Design the clear plate that lets the beam into, and out of, a reusable sample cell for UV-visible measurements from 220 nm upwards. It closes one side of a U-shaped quartz glass body, 12.5 mm wide and 45 mm high, and is fused to it along both sides and the foot. From the foot's centre, the U's open mouth spans 5 mm to each side at 45 mm height; its outer edges at rim and foot are eased by 0.2 mm.

The inner faces of the two plates in a cell lie 10 mm apart, and the cell must measure 12.5 mm over their outsides to fit its holder. Pipette tips and a plastic lid knock against the mouth. Solvents, acids other than hydrofluoric and hot phosphoric, and steam at 121 °C are normal. We make 10,000 of these a year and can't afford elaborate shapes.

At 220 nm ordinary glass absorbs too much, so this is UV-grade quartz glass, which also matches the body it is fused to. The thickness follows from the holder and the path: (12.5 − 10) / 2 = 1.25 mm.

A plain 12.5 × 45 mm rectangle is the cheapest shape to cut from plate, lap and polish. Both large faces are polished, since the beam crosses both; the narrow edges stay matt.

Edges are treated by what they meet. All round the outer face they are eased by 0.2 mm against chipping. The four corners of the outline are cut by the same 0.2 mm, so the body's eased rim and foot edges run straight on across the plate. Inner edges on seams stay square, because a chamfer there would leave a groove in the joint. The one exception is the 10 mm across the mouth, where tip and lid strike: there the inner edge is eased by 0.2 mm too.

The model, in FreeCAD:

```python
"""Window. Polished plate, lying on its inner face, rim toward +y; the edges on seams stay square.

The origin is the centre of the inner face, so the foot is at y = -22.5 and the rim at y = 22.5.
"""

import FreeCAD as App
import Part
from FreeCAD import Vector

SIDE = 12.5  # standard cuvette: goes into a cuvette holder of 12.65 to 13
HEIGHT = 45  # standard cuvette
PATH = 10  # standard cuvette: between the windows
MOUTH = 10
EASE = 0.2  # on the fused cell's outer edges, against chipping
WINDOW_T = (SIDE - PATH) / 2

window = Part.makeBox(SIDE, HEIGHT, WINDOW_T, Vector(-SIDE / 2, -HEIGHT / 2, 0))
top_edges = [e for e in window.Edges if e.CenterOfMass.z > WINDOW_T - 0.01]
window = window.makeChamfer(EASE, top_edges)

# The eased edges of rim and foot run straight on from the walls and the base
x, y = SIDE / 2, HEIGHT / 2
outline = Part.makePolygon([
    Vector(x, -y + EASE, 0),
    Vector(x, y - EASE, 0),
    Vector(x - EASE, y, 0),
    Vector(-x + EASE, y, 0),
    Vector(-x, y - EASE, 0),
    Vector(-x, -y + EASE, 0),
    Vector(-x + EASE, -y, 0),
    Vector(x - EASE, -y, 0),
    Vector(x, -y + EASE, 0),
])
window = window.common(Part.Face(outline).extrude(Vector(0, 0, WINDOW_T)))

# The inner edge is eased across the mouth, where tip and plug strike it
ease = Part.makePolygon([
    Vector(-MOUTH / 2, y + EASE, 0),
    Vector(-MOUTH / 2, y, EASE),
    Vector(-MOUTH / 2, y - EASE, 0),
    Vector(-MOUTH / 2, y, -EASE),
    Vector(-MOUTH / 2, y + EASE, 0),
])
window = window.cut(Part.Face(ease).extrude(Vector(MOUTH, 0, 0)))

result = window.removeSplitter()
Part.show(result)
```
